A cat toy's plush mouse has a hard, two-part core; this is the lower half, with the nose. Datum: the joint plane, x toward the nose, x = 0 where the carrying arm crosses.

- Upper half: same outline at the joint, radius 10 mm about x = −10 and radius 2 mm about x = 27, joined by a tangent arc. It stops at x = 26 and has a 4.15 mm round seat for the nose's root. At x = −12 it has a 2.8 mm socket, from 1 mm above the joint.
- Arm: 8 mm wide, 2 mm thick, centred on the joint, ending 8.6 mm past the mouse's axis. A 3 mm peg reaches 6 mm below the joint.
- Tail: cloth, 6 × 2 mm, leaving at the rear. Its 3 mm hole lies at x = −12.
- Plush covers the core up to x = 28.5; the nose must show and survive a 90 N pull.
- The mouse must stay light. 100,000 a year.

Whatever a cat can bite should be part of the core, so the nose is moulded on. It is a 4 mm stud that ends at x = 30, so 1.5 mm of it shows beyond the plush. A sideways pull governs. The plush gives way, so the stud's foot is where it leaves the core, at x = 27.4. Pulled at its very tip, the nose sees 90 × 2.6 / 6.3 = 37 MPa there, about a sixth under the 45 MPa at which ABS yields at best. Some high-impact grades yield below 37 MPa, so the half needs a grade that yields near 45 MPa. A nose that stood 3 mm out of the plush would see 90 × 4.1 / 6.3 = 59 MPa, about a third over, and miss the 90 N pull. It still needs a test. It is fully round and belongs to this half alone, so no joint runs through it.

The half is an ABS moulding, hollowed to a 1.2 mm wall for low mass. A boss with a 3.3 mm bore takes the arm's peg. Notches 8.6 mm wide in both flanks hold the arm square, with 0.15 mm of play above and below it, so the two halves close on their rims and not on the arm.

A 2.5 mm dowel at x = −12 stands 4.5 mm above the joint. It passes through the tail's hole into the upper half's socket, so it pins the tail and lines up the halves. The rear notch is 0.8 mm deep; with its twin it pinches the 2 mm cloth by 0.4 mm.

The part in build123d (millimetres):

```python
"""Mouse core belly, drawn upside down: the half lies at z > 0, and what stands above the joint is at z < 0."""

from math import radians, sqrt, tan
from build123d import *

SHUT_OFF_DRAFT = 3
DRAFT = 1
BORE_DRAFT = 0.6
ROOT_R = 0.4  # at the bottom of the peg's bore
LEAD_IN = 0.4
ARM_T = 2
ARM_W = 8
RUMP_X = -10
RUMP_R = 10
SNOUT_X = 27
SNOUT_R = 2
CORE_T = 1.2
PEG_BORE = 3.3
PEG_BORE_Z = 8
PEG_BOSS_D = 5.4
NOTCH_PLAY = 0.3  # round the arm, so that the halves seat on their rims alone
DOWEL_X = -12
DOWEL_D = 2.5
DOWEL_H = 4.5
TAIL_T = 2
TAIL_W = 6
TAIL_PINCH = 0.4
NOSE_D = 4
NOSE_X = (24.5, 30)  # root, tip; 0.6 mm longer, it would yield at its foot under the pull
FLANK_R = ((SNOUT_X - RUMP_X) ** 2 + RUMP_R ** 2 - SNOUT_R ** 2) / (2 * (RUMP_R - SNOUT_R))


def lean(height, angle):
    """How far a drafted face moves sideways over a height."""
    return abs(height) * tan(radians(angle))


def outline(plane, *corners):
    """A sketch through corners (u, v), rounded where a corner is (u, v, radius)."""
    with BuildSketch(plane) as sketch:
        with BuildLine():
            Polyline(*[corner[:2] for corner in corners], close=True)
        make_face()
        for u, v, *radius in corners:
            if radius:
                fillet(sketch.vertices().sort_by_distance((u, v, 0))[0], *radius)
    return sketch.sketch


def turned(*corners):
    """A solid of revolution about z, from the (r, z) corners of its half section."""
    section = outline(Plane.XZ, *corners)
    with BuildPart() as solid:
        revolve(section, axis=Axis.Z)
    return solid.part


def flank(x, grow=0):
    """Radius of the mouse at x, grow outside its core, and the slope there in degrees."""
    rise = sqrt((FLANK_R + grow) ** 2 - (x - RUMP_X) ** 2)
    return rise - FLANK_R + RUMP_R, Vector(0, rise).get_angle(Vector(x - RUMP_X, rise))


def mouse_half(grow):
    """The half of the mouse's body at z > 0 as a solid, grow outside its core."""
    cheek = Vector(SNOUT_X, 0) + Vector(SNOUT_X - RUMP_X, FLANK_R - RUMP_R).normalized() * (SNOUT_R + grow)
    rear, haunch, tip = (RUMP_X - RUMP_R - grow, 0), (RUMP_X, RUMP_R + grow), (SNOUT_X + SNOUT_R + grow, 0)
    with BuildPart() as body:
        with BuildSketch():
            with BuildLine():
                RadiusArc(rear, haunch, RUMP_R + grow)
                RadiusArc(haunch, cheek, FLANK_R + grow)
                RadiusArc(cheek, tip, SNOUT_R + grow)
                Line(tip, rear)
            make_face()
        revolve(axis=Axis.X, revolution_arc=180)
    return body.part


def core_notches(reach):
    """Slots in the rim of a core half: for the tail, and for the arm on both sides, so that the mouse cannot twist."""
    side, bottom = 90 - SHUT_OFF_DRAFT, (Align.CENTER, Align.MIN)
    with BuildPart() as notches:
        with BuildSketch(Plane.XZ):
            Trapezoid(ARM_W + 2 * NOTCH_PLAY, (ARM_T + NOTCH_PLAY) / 2, side, align=bottom)
        extrude(amount=reach, both=True)
        with BuildSketch(Plane.YZ.offset(RUMP_X)):
            Trapezoid(TAIL_W + NOTCH_PLAY, (TAIL_T - TAIL_PINCH) / 2, side, align=bottom)
        extrude(amount=-reach)
    return notches.part


def core_half(outside):
    """A half of the mouse's core, hollowed, with the boss for the arm's peg"""
    room, notches = mouse_half(-CORE_T), core_notches(2 * RUMP_R)
    boss_r, boss_z, boss_top, bore_r = PEG_BOSS_D / 2, ARM_T / 2 + NOTCH_PLAY, flank(0)[0] - CORE_T / 2, PEG_BORE / 2
    peg_boss = turned((bore_r + LEAD_IN / 2, boss_z), (boss_r, boss_z), (boss_r + lean(boss_top, DRAFT), boss_top), (0, boss_top),
                      (0, PEG_BORE_Z), (bore_r - lean(PEG_BORE_Z - boss_z, BORE_DRAFT), PEG_BORE_Z, ROOT_R), (bore_r, boss_z + LEAD_IN))
    with BuildPart() as core:
        add(outside)
        add(room, mode=Mode.SUBTRACT)
        add(peg_boss)
        add(notches, mode=Mode.SUBTRACT)
    return core.part


half, dowel_r, root_z = core_half(mouse_half(0)), DOWEL_D / 2, flank(DOWEL_X)[0] - CORE_T / 2
dowel = turned((0, -DOWEL_H), (dowel_r - LEAD_IN, -DOWEL_H), (dowel_r, LEAD_IN - DOWEL_H), (dowel_r, 0), (dowel_r + lean(root_z, DRAFT), root_z), (0, root_z))
(nose_root, nose_tip), nose_r = NOSE_X, NOSE_D / 2
with BuildPart() as belly:
    add(half)
    # Dowel that pins the tail and clocks the two halves
    with Locations((DOWEL_X, 0)):
        add(dowel)
    with BuildSketch():
        with BuildLine():
            Polyline((nose_tip, 0), (nose_root, 0), (nose_root, nose_r), (nose_tip - nose_r, nose_r))
            RadiusArc((nose_tip - nose_r, nose_r), (nose_tip, 0), nose_r)
        make_face()
    revolve(axis=Axis.X)

result = belly.part
```
